This is the driven arm of a gripper's parallelogram linkage. Take the body's pivot as origin, u outward, v toward the fingertips, w from the middle of the slot it swings in.

- Slot: 12.6 mm wide.
- Pivot pin Ø4.95 at the origin. Finger pin Ø4.95 at u = 30.8, v = 45.6, which is 55 mm away.
- A toothed bronze sector, 5 mm thick, lies from w = −2.5 to 2.5 on the same pivot, where its hub is 6 mm in radius. It is fixed by two M3 × 8 screws at 13 mm radius, 20° either side of a line at 163.5° from u, with their heads toward +w.
- The finger's own lug, 6 mm in radius, occupies w = 0.1 to 6 at the finger pin.
- The linkage's other arm is a fork, pivoted at u = −15, v = 15, with ends 5 mm in radius. Its prongs leave 12.4 mm between them, from w = −6.2 to 6.2, for whatever reaches inward from the pivot.
- Peak loads: 680 N through the pins, 3.4 N m from the sector.
- Made for 400 grippers, two in each.

The slot allows 12.6 mm and the fork 12.4 mm, so I mill the arm 12 mm thick and 12 mm wide, from plate. It runs from the pivot through a knee at (44, 27) to the finger pin.

Both neighbours share its thickness, so it is lapped at both ends. At the pivot everything above w = −2.5 is cut away and the sector lies on the remaining 3.5 mm. A rounded pad of the same thickness reaches inward for the two M3 threads. At the finger pin, 5.9 mm remain and leave 0.2 mm to the finger's lug. Both laps are cut to 8.5 mm radius, 2.5 mm more than the lugs that lie in them.

The pivot lug is the thin spot. If it carried 680 N alone, 4.25 mm off the arm's middle, it would bend with 680 × 4.25 / 24.5 = 118 MPa, before the sector's torque is added. That is why I choose 7075. Pin holes are reamed to 5 mm, and black anodising finishes it.

The part in build123d (millimetres):

```python
"""Outer knuckle."""

import math
from dataclasses import dataclass, replace
from build123d import *

PITCH = {2.5: 0.45, 3: 0.5, 4: 0.7, 5: 0.8, 6: 1}
RUN_OUT = 2  # tap drill beyond a blind thread
OUTER_PIVOT = (35, 68)
KNUCKLE_L = 55
KNUCKLE_ANGLE = 34
KNUCKLE_SHUT = -6.4
KNUCKLE_OPEN = 41.4
KNUCKLE_ELBOW = (79, 95)
KNUCKLE_T = 12
PIN_D = 5
HUB_R = 6
WHEEL_T = 5


def corners(points):
    """An outline of (u, v); a third number breaks that corner."""
    out = []
    for before, p, after in zip(points[-1:] + points[:-1], points, points[1:] + points[:1]):
        if len(p) == 2:
            out.append(p)
        else:
            out += [tuple(a + (b - a) * p[2] / math.dist(p[:2], q[:2]) for a, b in zip(p[:2], q)) for q in (before, after)]
    return out


def section(points):
    """The half section (radius, z) of a round piece, to revolve about z."""
    return Face(Wire.make_polygon([(r, 0, z) for r, z in corners(points)]))


def polar(r, angle, z=0):
    return Vector(r * math.cos(math.radians(angle)), r * math.sin(math.radians(angle)), z)


@dataclass
class Drilled:
    """A hole: where it starts, which way it runs, and what finishes it."""
    at: Vector
    along: Vector
    d: float
    depth: float
    tapped: bool = False
    blind: bool = False
    reamed: bool = False
    counterbore: tuple = ()
    countersink: float = 0
    pitch: float = 0

    def seat(self, depth=0):
        """Where a screw stands whose head bears that far down the hole."""
        return Plane(Vector(self.at) + Vector(self.along) * depth, z_dir=-Vector(self.along)).location

    def placed(self, plane):
        return replace(self, at=plane.from_local_coords(self.at), along=plane.from_local_coords(self.along) - plane.origin)

    def thread(self):
        return {"male": False, "d": self.d, "pitch": self.pitch or PITCH[self.d], "from": Vector(self.at), "to": Vector(self.at) + Vector(self.along) * self.depth}


def bolt_circle(r, turns, z0, z1, d, **finish):
    return [Drilled(polar(r, a, z0), Vector(0, 0, math.copysign(1, z1 - z0)), d, abs(z1 - z0), **finish) for a in turns]


def drill(holes, place=Location()):
    """Cuts these holes in the part that is being built."""
    tools = []
    for h in holes:
        r, mouth = h.d / 2, [(h.d / 2, 0)]
        if h.counterbore:
            mouth = [(h.counterbore[0] / 2, 0), (h.counterbore[0] / 2, -h.counterbore[1]), (r, -h.counterbore[1])]
        if h.countersink:
            mouth = [(h.countersink / 2, 0), (r, r - h.countersink / 2)]
        end = [(r, -h.depth), (0, -h.depth)]
        if h.tapped and h.blind:
            core = r - PITCH[h.d] / 2
            end = [(r, -h.depth), (core, -h.depth), (core, -h.depth - RUN_OUT), (0, -h.depth - RUN_OUT - core * math.tan(math.radians(20)))]
        tools.append(place * h.seat() * Solid.revolve(section([(0, 0), *mouth, *end]), 360, Axis.Z))
    add(tools, mode=Mode.SUBTRACT)


def through(spots, z0, z1, d, **finish):
    return [Drilled(Vector(u, v, z0), Vector(0, 0, math.copysign(1, z1 - z0)), d, abs(z1 - z0), **finish) for u, v in spots]


KNUCKLE_TIP = polar(KNUCKLE_L, 90 - KNUCKLE_ANGLE)
WHEEL_HEADING = 180 - KNUCKLE_ANGLE + (KNUCKLE_SHUT + KNUCKLE_OPEN) / 2
WHEEL_BOLT_R = 13
WHEEL_BOLT_SPREAD = 20
LAP_R = HUB_R + 2.5
KNUCKLE_HOLES = (through([(0, 0), (KNUCKLE_TIP.X, KNUCKLE_TIP.Y)], 0, -KNUCKLE_T / 2, PIN_D, reamed=True)
                 + bolt_circle(WHEEL_BOLT_R, [WHEEL_HEADING + side * WHEEL_BOLT_SPREAD for side in (1, -1)], -WHEEL_T / 2, -KNUCKLE_T / 2, 3, tapped=True))

elbow = Vector(KNUCKLE_ELBOW) - Vector(OUTER_PIVOT)
with BuildPart() as knuckle:
    with BuildSketch() as arm:
        with BuildLine(mode=Mode.PRIVATE) as spine:
            Polyline((0, 0), elbow, KNUCKLE_TIP)
        add(Face(spine.wire().offset_2d(HUB_R)))
        fillet(arm.vertices().sort_by_distance(elbow + (KNUCKLE_TIP / 2 - elbow).normalized() * HUB_R)[0], 3.5)
    extrude(amount=KNUCKLE_T / 2, both=True)
    with BuildSketch(Plane.XY.offset(-WHEEL_T / 2)):  # lap for the worm wheel
        Circle(LAP_R)
    extrude(amount=KNUCKLE_T, mode=Mode.SUBTRACT)
    with BuildSketch(Plane.XY.offset(-WHEEL_T / 2)):
        add(arm.sketch)
        with Locations(polar(WHEEL_BOLT_R - 3, WHEEL_HEADING)):
            Circle(WHEEL_BOLT_R - 4)
        fillet(vertices().sort_by_distance(polar(HUB_R, WHEEL_HEADING))[:2], 3.5)
    extrude(amount=(WHEEL_T - KNUCKLE_T) / 2)
    with BuildSketch(Plane.XY.offset(-0.1)):  # lap for the finger link
        with Locations(KNUCKLE_TIP):
            Circle(LAP_R)
    extrude(amount=KNUCKLE_T, mode=Mode.SUBTRACT)
    drill(KNUCKLE_HOLES)

result = knuckle.part
```
